Design one rail to serve at both the top and the bottom of a chest's back. It joins the rear legs, which are 352 mm apart. In the upper position it also holds the chest to the wall.

Datum: midway between the legs, on the front face of the 6 mm back sheet, at the underside of the chest's top. The top drawer's sides pass 49.5 mm below. A drawer stop comes within 37 mm in front.

The sheet has 3.4 mm holes for 3 × 20 mm screws 62 mm to each side, and 5.5 mm holes for 5 × 80 mm wall screws 120 mm to each side. All are 21.5 mm below the datum. For the lower rail the sheet has the same 3.4 mm holes 864.5 mm below the datum, and the bottom drawer's sides pass 841.5 mm below it. A child pulling a drawer loads each wall screw with 115 N. The rail is indoors and out of sight. Annual need: 4,000.

The wall screws decide the section. Each pulls with 115 N at 56 mm from a leg, which gives 6,440 Nmm. In oak 22 mm thick and 43 mm high, less the 10 mm countersink, that is about 2.4 MPa.

A height of 43 mm puts the screw line at mid-height and leaves 6.5 mm above the passing drawer. In the lower position it leaves 1.5 mm under the bottom drawer's sides, so the rail can't be made much higher. A thickness of 22 mm keeps 15 mm from the drawer stop.

The wall-screw holes are 5.5 mm, countersunk on the front so that the owner can drive them from inside the chest. Two 2.1 mm pilots in the rear face take the sheet's screws. Each end has two 8 mm dowels, one above the other, 16 mm apart.

The rail is sawn from planed strip and drilled in a jig. Both positions get the same holes, so there is one piece to make and no wrong one to fit.

CAD program (CadQuery, mm):

```python
"""Back rail. Both are drilled alike; the upper one takes the wall screws.

The origin is the rail's centre, with +Y towards the back sheet and +Z up.
In the upper position the brief's datum is at (0, 11, 21.5).
"""

import cadquery as cq

CASE_W = 452
POST_W = 50
RAIL_H = 43
RAIL_T = 22
EASE = 1  # on planed edges
WALL_SCREW_PITCH = 240
DOWEL_PITCH = 16
DOWEL_HOLE, DOWEL_DEPTH = 8.1, 21
PLY_T = 6
BACK_RAIL_SCREW_PITCH = 124
PLY_SCREW = (3, 20)
WALL_SCREW = (5, 80)  # long enough to bridge a skirting board
CLEARANCE, PILOT, PILOT_ROOM = {3: 3.4, 3.5: 4, 5: 5.5}, {3: 2.1, 3.5: 2.5, 5: 3.5}, 0.6
OPENING_W = CASE_W - 2 * POST_W
WALL_HOLES = [(s * WALL_SCREW_PITCH / 2, 0) for s in (-1, 1)]
UPRIGHT_PAIR = [(0, s * DOWEL_PITCH / 2) for s in (-1, 1)]


def pilot_depth(screw, through):
    return screw[1] - through + PILOT_ROOM


part = cq.Workplane("XY").box(OPENING_W, RAIL_T, RAIL_H).edges("|X").fillet(EASE)

for end in ("<X", ">X"):
    part = (
        part.faces(end)
        .workplane(centerOption="CenterOfBoundBox")
        .pushPoints(UPRIGHT_PAIR)
        .hole(DOWEL_HOLE, DOWEL_DEPTH)
    )

part = (
    part.faces(">Y")
    .workplane(centerOption="CenterOfBoundBox")
    .pushPoints([(s * BACK_RAIL_SCREW_PITCH / 2, 0) for s in (-1, 1)])
    .hole(PILOT[PLY_SCREW[0]], pilot_depth(PLY_SCREW, PLY_T))
)

part = (
    part.faces("<Y")
    .workplane(centerOption="CenterOfBoundBox")
    .pushPoints(WALL_HOLES)
    .cskHole(CLEARANCE[WALL_SCREW[0]], 2 * WALL_SCREW[0], 90)
)

result = part
```
